- 60,000 needed a year, for use on open boats: wet, sunny, -20 to 60 °C, near battery posts, so it must insulate.
- Job: lies across a battery, pressed on its two top edges by a bolt at each end, and keeps both bolts captive.
- Datum: plane of the case's top edges, on its centreline.
- Case: 173 mm wide, flat across the top. The bar should also locate on its sides.
- Bolts: vertical, 103.5 mm either side of centre. A 20.5 mm flange bears 3.5 mm above datum. Thread and neck are 14.7 mm, the shank 12.5 mm. A 14.7 mm bead sits with its upper edge 10.3 mm below datum.
- Bolts turn freely, go in by hand and resist a 20 N pull out.
- Grips above the flanges sweep a 31.5 mm radius. Their undersides stand 4 mm above datum out to 12.5 mm from the axis, then rise from about 6.6 mm to 11.5 mm at the tip.
- Load per bolt: 200 N rated, 310 N tightened hard, 600 N briefly when cold. The bolt can take half the bending moment.

The worst bending is at the case's edge, 17 mm inside each bolt. A plate 36 mm wide and 3.5 mm thick gives about 71 mm³ there. With the bolt taking half the moment, 310 N makes 310 x 8.5 / 71 = 37 MPa, and the cold 600 N makes 600 x 8.5 / 71 = 72 MPa. That calls for polypropylene with 30% glass, injection moulded. The glass must be chemically coupled: such grades bear 80 MPa or so at room temperature and more in the cold, uncoupled ones only about 50 MPa. For the sun, the grade must also be black and UV-stabilised.

Between the edges an upright beam, 11 x 12.5 mm, adds stiffness. A 2.5 mm groove from below keeps its walls near 4 mm. Its ends slope down to pass under the grips. Jaws 175 mm apart and 27.5 mm deep straddle the case, and skirts round the bolts brace them.

Under each seat hang two fingers, 12 x 6 x 1 mm. Thread and bead spread them 0.5 mm, about 0.5% strain, and they then close above the bead with 0.3 mm of end play. The skirt stands 1 mm or so behind them, so a tilted bolt can't overbend them. All these features open along the bolt axes, so the mould needs no slides. The beam's upright sides are plain for the same reason: a dimple in its front, even 0.2 mm deep, would face sideways and catch as the mould opens.

CAD program (build123d, mm):

```python
"""Crossbar."""

from math import radians, tan
from build123d import *

DRAFT = 1
REACH = 400  # length of a cut that goes through all
WALL = 2.5
SHUT_DRAFT = 3
BOLT_X = 103.5
PLATE, LEDGE_X, BLEND_R, EDGE_R = 3.5, 76, 3, 0.8
JAW_W, JAW_H, JAW_T, JAW_TIP = 36, 27.5, 3, 1.5
JAW_X = 87.5
BEAM_H, BEAM_FLAT, BEAM_END = 12.5, 126, 90.5
BEAM_W = 11
SEAT_R, SKIRT_STEP, SKIRT_H = 12.8, 0.3, 9
GROOVE_W, GROOVE_ROOF = 2.5, 4  # cores the beam from below
FINGER_L, FINGER_W, FINGER_T = 10, 6, 1  # two flat spring fingers under each seat snap over the bolt's bead
FINGER_ROOT = 2  # they start this far up in the plate, to bend over a greater length
FINGER_GAP = 1  # behind each finger: the skirt stops it before a tilted bolt overbends it
BARB, LAND, CATCH_ANGLE, LEAD_ANGLE = 0.5, 0.4, 60, 30  # barbs and bead slope both ways, so that a firm pull frees them
THREAD_D = 15
PLAY = 0.3  # running allowance, taken off the bolt's thread, neck and bead
FALL = tan(radians(DRAFT))
JAW_BACK = JAW_X + JAW_T
CREST_R = (THREAD_D - PLAY) / 2
CATCH, LEAD, LEAN = (tan(radians(angle)) for angle in (CATCH_ANGLE, LEAD_ANGLE, DRAFT / 2))
BARB_Z = BARB / CATCH - FINGER_L
POCKET_R = SEAT_R - SKIRT_STEP - WALL
FINGER_Y = POCKET_R - FINGER_GAP - FINGER_T / 2
SKIRT_SLOPE = (JAW_H - JAW_TIP - SKIRT_H) / (BOLT_X + SEAT_R - JAW_BACK)


def end_outline(inner_x, radius):
    """The plan of one end of the crossbar: the jaw's width from inner_x, blended into the round seat."""
    with BuildSketch() as plan:
        with Locations((inner_x, 0)):
            Rectangle(JAW_BACK - inner_x, JAW_W, align=(Align.MIN, Align.CENTER))
        with Locations((BOLT_X, 0)):
            Rectangle(BOLT_X - JAW_BACK, 2 * radius, align=(Align.MAX, Align.CENTER))
            Circle(radius)
        fillet(plan.vertices().sort_by_distance((JAW_BACK, 0, 0))[:2], BLEND_R)
        corners = plan.vertices().group_by(Axis.Y)
        fillet(corners[0] + corners[-1], JAW_T / 3)
    return plan.sketch


def bar_outline():
    """The crossbar's plan at the level of its ledges."""
    with BuildSketch() as plan:
        add(end_outline(LEDGE_X, SEAT_R))
        mirror(about=Plane.YZ)
        Rectangle(2 * LEDGE_X, BEAM_W)
        fillet(plan.vertices().sort_by_distance((0, 0, 0))[:4], BLEND_R)
    return plan.sketch


with BuildPart() as beam:
    with BuildSketch(Plane.XZ):
        Polygon((0, 0), (BEAM_END, 0), (BEAM_END, PLATE), (BEAM_FLAT / 2, BEAM_H), (0, BEAM_H), align=None)
        mirror(about=Plane.YZ)
    extrude(amount=BEAM_W / 2, both=True)
    draft(beam.faces().filter_by(Axis.Y), Plane.XY, DRAFT)
    fillet(beam.edges().filter_by(Axis.Y, reverse=True).filter_by_position(Axis.Z, PLATE, REACH), EDGE_R)
with BuildPart() as groove:
    with BuildSketch(Plane.XZ):
        roof, end = BEAM_H - GROOVE_ROOF, JAW_X - GROOVE_ROOF
        Polygon((0, -PLATE), (end + EDGE_R, -PLATE), (end, PLATE / 2), (BEAM_FLAT / 2, roof), (0, roof), align=None)
        mirror(about=Plane.YZ)
    extrude(amount=GROOVE_W / 2, both=True)
    draft(groove.faces().filter_by(Axis.Y), Plane.XY, DRAFT)
    fillet(groove.edges().filter_by_position(Axis.Z, 0, REACH), EDGE_R)
with BuildPart() as plate:
    extrude(bar_outline(), PLATE, taper=DRAFT)
    fillet(plate.edges().group_by(Axis.Z)[-1], EDGE_R)
with BuildPart() as pocket:
    with BuildSketch() as plan, Locations((BOLT_X, 0)):
        Rectangle(BOLT_X - JAW_BACK, 2 * POCKET_R, align=(Align.MAX, Align.CENTER))
        Circle(POCKET_R)
        fillet(plan.vertices().group_by(Axis.X)[0], WALL / 2)
    extrude(amount=-JAW_H, taper=-DRAFT / 2)
    fillet(pocket.edges().group_by(Axis.Z)[-1], EDGE_R / 2)
    with BuildSketch(Plane.XY.offset(FINGER_ROOT)), Locations((BOLT_X, 0)):
        RectangleRounded(FINGER_W + 2 * FINGER_GAP, 2 * (POCKET_R - FINGER_ROOT * LEAN), FINGER_GAP)
    extrude(amount=-JAW_H, taper=-DRAFT / 2)
with BuildPart() as fingers:
    face, back, barb = FINGER_Y - FINGER_T / 2, FINGER_Y + FINGER_T / 2, CREST_R - BARB
    ramp = BARB_Z + LAND + (face - barb) / LEAD
    with BuildSketch(Plane.YZ):
        Polygon((face, FINGER_ROOT), (face - (FINGER_ROOT - ramp) * LEAN, ramp), (barb, BARB_Z + LAND), (barb, BARB_Z),
                (CREST_R, -FINGER_L), (back - (FINGER_ROOT + FINGER_L) * LEAN, -FINGER_L), (back, FINGER_ROOT), align=None)
    extrude(amount=FINGER_W / 2, both=True)
    draft(fingers.faces().filter_by(Axis.X), Plane.XY.offset(FINGER_ROOT), -SHUT_DRAFT)
    mirror(about=Plane.XZ)
with BuildPart() as bar:
    # skirts, cut off at a slant, under plate and beam
    extrude(end_outline(LEDGE_X + BLEND_R, SEAT_R - SKIRT_STEP), -JAW_H, taper=DRAFT)
    split(bisect_by=Plane((BOLT_X + SEAT_R, 0, -SKIRT_H), z_dir=(-SKIRT_SLOPE, 0, 1)))
    mirror(about=Plane.YZ)
    add([plate.part, beam.part])
    add([groove.part, pocket.part, pocket.part.mirror(Plane.YZ)], mode=Mode.SUBTRACT)
    # the jaws' faces, with their lead-in
    with BuildSketch(Plane.XZ) as gap:
        tip = JAW_X + JAW_H * FALL / 2
        Polygon((0, 0), (0, -JAW_H), (tip + EDGE_R, -JAW_H), (tip, EDGE_R - JAW_H), (JAW_X, 0), align=None)
        fillet(gap.vertices().sort_by_distance((JAW_X, 0))[0], EDGE_R)
        mirror(about=Plane.YZ)
    extrude(amount=JAW_W, both=True, mode=Mode.SUBTRACT)
    # a plain bore in each seat, a window over the barbs, and the fingers
    with Locations((0, 0, PLATE)), PolarLocations(BOLT_X, 2):
        CounterSinkHole(THREAD_D / 2, THREAD_D / 2 + EDGE_R, counter_sink_angle=90)
    with BuildSketch(Plane.XY.offset(FINGER_ROOT)), PolarLocations(BOLT_X, 2):
        RectangleRounded(FINGER_W + 2 * FINGER_GAP, 2 * face, FINGER_GAP)
    extrude(amount=PLATE, taper=-DRAFT, mode=Mode.SUBTRACT)
    with PolarLocations(BOLT_X, 2):
        add(fingers.part)
    roots = bar.edges().filter_by(lambda e: abs(abs(e.center().Y) - back) + abs(e.center().Z - FINGER_ROOT) < PLAY)
    fillet(roots, EDGE_R / 2)

result = bar.part
```
